Inside a closed battery module for a toy drone, a soft pouch cell must neither rattle nor be crushed.
- Cell: 17 x 35 mm face, 11 g, flat, foil surface.
- Gap between that face and the rigid lid: 1.0 mm, the lid being fitted last and never reopened.
- The cell swells a little with age and must have somewhere to go.
- In a knock the cell sees 30 times its weight, 3.2 N.
- The piece must stay in place while the lid is put on.
- Yearly quantity: 200,000.

Foam suits a gap that closes with age, since it keeps pressing and still gives way. At 1.5 mm thick it is squeezed by a third in the 1.0 mm gap.

I don't cover the whole face. A pad of 10 x 16 mm takes about 27 % of it, so the rest of the pouch can rise into free space. A knock of 3.2 N on 160 mm² is only 0.02 MPa. The foam is self-adhesive and sticks to the cell, so it can't shift when the lid comes down. It is die cut from sheet, with 1 mm corner radii.

CAD program (CadQuery, mm):

```python
"""Cell pad."""

import cadquery as cq

PAD_W = 10
PAD_L = 16
PAD_T = 1.5
PAD_CORNER = 1

result = (
    cq.Workplane("XY")
    .rect(PAD_W, PAD_L)
    .extrude(PAD_T)
    .edges("|Z")
    .fillet(PAD_CORNER)
)
```
